This plate closes the outer end of a round guard over a spinning eccentric weight on a quarry screen. It is welded to a drum of 567.1 mm outside diameter with a 3.04 mm wall. A clear disc of 200 mm diameter, with its own air slots, will be glued behind a central opening for inspection and cooling. Screw heads turning at 200 mm radius pass 9.5 mm behind the plate. No opening may let a finger reach them, yet spent grease has to escape near the bottom. The guard shakes at 4.2 g, outdoors. Forty are needed yearly.

A flat disc does the job, so I laser-cut it from 3.04 mm S235, the drum's own thickness, and need no press tool for 40 a year. Its diameter equals the drum's 567.1 mm, which puts the weld on the outer corner.

The central eye is 160 mm. That leaves a 20 mm ring behind which the 200 mm disc is glued. Twelve round vents add to the air from the disc's slots, four each at 187, 221 and 255 mm radius. They are 8 mm across, too small for a finger to pass.

Spent grease leaves by a notch near the bottom of the rim, 40 mm wide, which cuts 9 mm in from the edge. The drum's wall covers the first 3 mm, so the opening left is a 6 mm slit right at the drum's inner surface.

The part in build123d (millimetres):

```python
"""Guard face."""

from build123d import *

FLANGE_D = 560
GUARD_T = 3.04
GUARD_PLAY = 1
GUARD_EYE = 160
VENT_D, VENT_R, VENT_TURN = 8, (187, 221, 255), 10  # too small for a finger
GUARD_DRAIN, GUARD_DRAIN_AT = (9, 40), -95  # depth and width of the notch that lets spent grease out
GUARD_D = FLANGE_D + GUARD_PLAY + 2 * GUARD_T


def guard_disc(vents):
    with BuildPart() as part:
        with BuildSketch():
            Circle(GUARD_D / 2)
            Circle(GUARD_EYE / 2, mode=Mode.SUBTRACT)
            for r in vents:
                with PolarLocations(r, 4, VENT_TURN):
                    Circle(VENT_D / 2, mode=Mode.SUBTRACT)
        extrude(amount=GUARD_T)
    return part.part


with BuildPart() as part:
    add(guard_disc(VENT_R))
    with PolarLocations(GUARD_D / 2, 1, GUARD_DRAIN_AT):
        Box(*GUARD_DRAIN, GUARD_T, align=(Align.MAX, Align.CENTER, Align.MIN), mode=Mode.SUBTRACT)

result = part.part
```
